The operator of a desktop soldering robot works it from a panel along the base's front edge, which slopes at 45°.

Datum: machine centre at bench level; x right, y back, z up, in mm.

- Side frames: inner walls at x ±323. M3 screws pass through them 13 behind the slope, 12 above and below its middle.
- Slope from y −245, z 138 down to y −292, z 91.
- Deck's top at z 136.5, from y −240 back; table drives begin at y −226.
- Lower panel's face at y −281, reaching up to z 70; the joint at z 66 must be closed.
- On the slope's middle line: six 19 mm buttons at x −103, 20, 70, 120, 170 and 270; a 22 mm emergency stop at x 220, struck with up to 100 N.
- An earth connection for M4.
- Hands touch the edges. 300 a year.

The stop button sets the stiffness. A flat strip as wide as the slope, 66 × 1.5 mm, would bow about 40 mm under 100 N at x 220. Folds above and below the slope turn the sheet into a deep section, so 1.5 mm steel DC01 can stay. It is laser-cut and folded, which needs no press tool at this volume, then painted.

From the slope the sheet runs back over the deck, overlapping it by 12 mm, and ends 2 mm before the table drives. At the front it drops 25 mm and turns in at z 66, up to 0.5 mm from the lower panel, which closes the joint.

A 40 mm wide tab is bent square at each end, between reliefs, and lies on the side frame. Clinch nuts in the tabs take the M3 screws, and the right tab also has the earth stud's hole. The sheet's edges are broken by 0.3 mm. Button holes are 19.2 mm, the stop's 22.3 mm.

CAD program (FreeCAD, mm):

```python
"""Front panel."""

import math
import FreeCAD as App
import Part
from FreeCAD import Vector

SIDES = (-1, 1)
RIM_BREAK = 0.3  # on the cut edges that a hand meets, where a piece is too long for the tumbler
CLINCH_HOLE = 4.2  # for M3 clinch nuts and standoffs
SHEET = 1.5
BASE_HALF, BASE_FRONT, BASE_TOP = 328, -292, 138
WEB = 5
INNER_HALF = BASE_HALF - WEB
PANEL_HALF = INNER_HALF - 0.5  # the panels' edges clear the side frames
SLOPE, NOSE_Z, PLINTH_Y, BROW_Y = 47, 66, -281, -228
SLOPE_TOP, SLOPE_FOOT = (BASE_FRONT + SLOPE, BASE_TOP), (BASE_FRONT, BASE_TOP - SLOPE)
PANEL_TAB, PANEL_TAB_W = 20, 40
BUTTON_X, STOP_X, BUTTON_HOLE, STOP_HOLE = (-103, 20, 70, 120, 170, 270), 220, 19.2, 22.3
EARTH_HOLE = 4


def outline(origin, x_dir, y_dir, points):
    """A face through points (u, v, corner radius), with u along x_dir and v along y_dir."""
    corners = [origin + x_dir * u + y_dir * v for u, v, r in points]
    ends, arcs = [], []
    for i, p in enumerate(corners):
        r = points[i][2]
        if not r:
            ends.append((p, p))
            continue
        a = (corners[i - 1] - p).normalize()
        b = (corners[(i + 1) % len(corners)] - p).normalize()
        half = a.getAngle(b) / 2
        middle = (a + b).normalize()
        start, end = p + a * (r / math.tan(half)), p + b * (r / math.tan(half))
        arcs.append((i, Part.Arc(start, p + middle * (r / math.sin(half) - r), end).toShape()))
        ends.append((start, end))
    arcs = dict(arcs)
    edges = []
    for i in range(len(corners)):
        if i in arcs:
            edges.append(arcs[i])
        edges.append(Part.LineSegment(ends[i][1], ends[(i + 1) % len(corners)][0]).toShape())
    return Part.Face(Part.Wire(edges))


def folded(path, t):
    """The section of a bent sheet: path is its outside face, turning left, and the metal lies t to its left; the inside radius is t."""
    path = [Vector(u, v, 0) for u, v in path]
    runs = [(b - a).normalize() for a, b in zip(path, path[1:])]
    near, far = [], []
    for p, a, b in zip(path, [runs[0]] + runs, runs + [runs[-1]]):
        q = p + Vector(-a.y - b.y, a.x + b.x, 0) * (t / (1 + a.dot(b)))
        bent = a.cross(b).z > 1e-6
        near.append((p.x, p.y, 2 * t if bent else 0))
        far.append((q.x, q.y, t if bent else 0))
    return near + far[::-1]


def tab(corner, outward, inward, width, length, t=SHEET):
    """A tab bent square from a sheet's edge, and the cut for the reliefs on its two sides. corner: the middle of its outside edge; outward: along the sheet; inward: along the tab."""
    along = outward.cross(inward)
    relief = outline(corner - along * (width / 2 + t), outward, inward,
                     [(1, -1, 0), (1, t + 1, 0), (-3 * t, t + 1, 0), (-3 * t, -1, 0)])
    flange = outline(corner - along * (width / 2), outward, inward,
                     folded([(-4 * t, 0), (0, 0), (0, length)], t))
    return relief.extrude(along * (width + 2 * t)), flange.extrude(along * width)


def brushed(sheet, t=SHEET):
    """Breaks a folded sheet's cut edges on both sides, as brushing the flat blank does. Holes for fasteners and fittings follow, and keep their square edges."""
    skins = [face for face in sheet.Faces
             if isinstance(face.Surface, Part.Cylinder) or face.Area > t * face.OuterWire.Length / 2]
    edges = [edge for face in skins for edge in face.Edges]
    rims = [edge for edge in edges if sum(1 for other in edges if edge.isSame(other)) == 1]
    return sheet.makeChamfer(RIM_BREAK, rims)


# The middle of the slope, z out of the panel
PANEL = App.Placement(Vector(0, BASE_FRONT + SLOPE / 2, BASE_TOP - SLOPE / 2),
                      App.Rotation(Vector(1, 0, 0), 45))


def make_front_panel():
    section = folded([(BROW_Y, BASE_TOP), SLOPE_TOP, SLOPE_FOOT, (BASE_FRONT, NOSE_Z), (PLINTH_Y - 0.5, NOSE_Z)], SHEET)
    panel = outline(Vector(-PANEL_HALF, 0, 0), Vector(0, 1, 0), Vector(0, 0, 1), section).extrude(Vector(2 * PANEL_HALF, 0, 0))

    inward = Vector(0, 1, -1).normalize()
    for side in SIDES:
        relief, flange = tab(PANEL.Base + Vector(side * INNER_HALF, 0, 0), Vector(side, 0, 0), inward, PANEL_TAB_W, PANEL_TAB)
        panel = panel.cut(relief).fuse(flange).removeSplitter()
    panel = brushed(panel)

    holes = []
    # Holes for the clinch nuts that give a sheet its threads
    for side in SIDES:
        for y in (-12, 12):
            holes.append(Part.makeCylinder(CLINCH_HOLE / 2, SHEET, Vector(side * INNER_HALF, y, -13), Vector(-side, 0, 0)))
    for x in BUTTON_X:
        holes.append(Part.makeCylinder(BUTTON_HOLE / 2, SHEET, Vector(x, 0, -SHEET)))
    holes.append(Part.makeCylinder(STOP_HOLE / 2, SHEET, Vector(STOP_X, 0, -SHEET)))
    # Earth stud
    holes.append(Part.makeCylinder(EARTH_HOLE / 2, SHEET, Vector(INNER_HALF, 0, -13), Vector(-1, 0, 0)))
    return panel.cut([hole.transformed(PANEL.toMatrix()) for hole in holes])


result = make_front_panel()
Part.show(result)
```
